Drivers see this plate round the touch button and four status lights of an outdoor wall charger; it hides the housing's opening and meets rain, sun, −20 to +50 °C and 20 J blows. It is glued to a flat housing face, from which a light guide stands out 1.5 mm: a 27 × 14 mm rim centred 295 mm above the charger's lower edge, and 4 mm pegs at 285, 278.5, 272 and 265.5, all on the centre line, in an opening at least 0.3 mm wider all round. An outer cover passes 1.8 mm in front of the face down to height 235.7 and 0.3 mm in front of it from there down, with a window 116 mm wide at height 228, 98 mm at 341 and ending at 350, while below the plate the housing swells forward from height 254 on the centre line and lower down to each side; the yearly need is 20,000.

A plate 1.5 mm thick ends flush with the light guide and stays 0.3 mm behind the outer cover. It is injection moulded in black PC, which is tough at −20 °C and opaque, so the plate itself does not glow. The housing's face backs it against a blow, except for the strips above and between the lights, which bridge a slot in the housing 4.6 mm wide. A 20 J striker rounded to 50 mm dips only 2.3² / (2 × 50) = 0.05 mm into such a slot, so the plate beside it takes the blow.

The outline is 1 mm larger than the cover's window. The cover therefore hides the plate's side and top edges, and with them the gate, which sits on the top edge. The lower edge arches up to height 257 on the centre line and so stays about 3 mm above the housing's swelling. At the sides the plate ends at height 236, 0.3 mm above the step in the cover.

The openings for the button's rim and the lights leave about 0.1 mm all round the guide, narrow enough to cover the wider opening in the housing. Between the rim's opening and the top light 0.9 mm of plate remains, and 2.4 mm between one light and the next.

The part in FreeCAD (millimetres):

```python
"""Control panel."""

import FreeCAD as App
import Part
from FreeCAD import Vector

WIDTH = 200
WINDOW = (350, (49, 341), (58, 228), (48, 121), 114, 8)
PANEL = 1.5
PANEL_FOOT, PANEL_ARCH = (52, 236), 257
BUTTON_Y = 295
BUTTON = (BUTTON_Y + 7, (13, BUTTON_Y + 5), (13.5, BUTTON_Y), (13, BUTTON_Y - 5), BUTTON_Y - 7, 2.5)
DOT = 4
DOTS = [(0, 285 - 6.5 * k) for k in range(4)]


def shield(top, shoulder, waist, foot, bottom, r, grow=0):
    """Four arcs with round corners."""
    right = [Vector(x + grow, y + way * grow, 0) for (x, y), way in ((shoulder, 0.8), (waist, 0), (foot, -0.8))]
    left = [Vector(-v.x, v.y, 0) for v in right]
    arcs = (
        (right[0], Vector(0, top + grow, 0), left[0]),
        left,
        (left[2], Vector(0, bottom - grow, 0), right[2]),
        right[::-1],
    )
    wire = Part.Wire([Part.Arc(*arc).toShape() for arc in arcs])
    solid = Part.Face(wire).extrude(Vector(0, 0, PANEL))
    corners = [e for e in solid.Edges if isinstance(e.Curve, Part.Line)]
    return solid.makeFillet(r + grow, corners)


x, y = PANEL_FOOT
arch = Part.Arc(Vector(-x, y, 0), Vector(0, PANEL_ARCH, 0), Vector(x, y, 0)).toShape()
outline = [(x, y), (WIDTH, y), (WIDTH, 0), (-WIDTH, 0), (-WIDTH, y), (-x, y)]
border = Part.makePolygon([Vector(px, py, 0) for px, py in outline])
below = Part.Face(Part.Wire([arch] + border.Edges)).extrude(Vector(0, 0, PANEL))

panel = shield(*WINDOW, 1).cut(below)
panel = panel.cut(shield(*BUTTON, 0.05))
for dx, dy in DOTS:
    panel = panel.cut(Part.makeCylinder(DOT / 2 + 0.05, PANEL, Vector(dx, dy, 0)))

result = panel
Part.show(result)
```
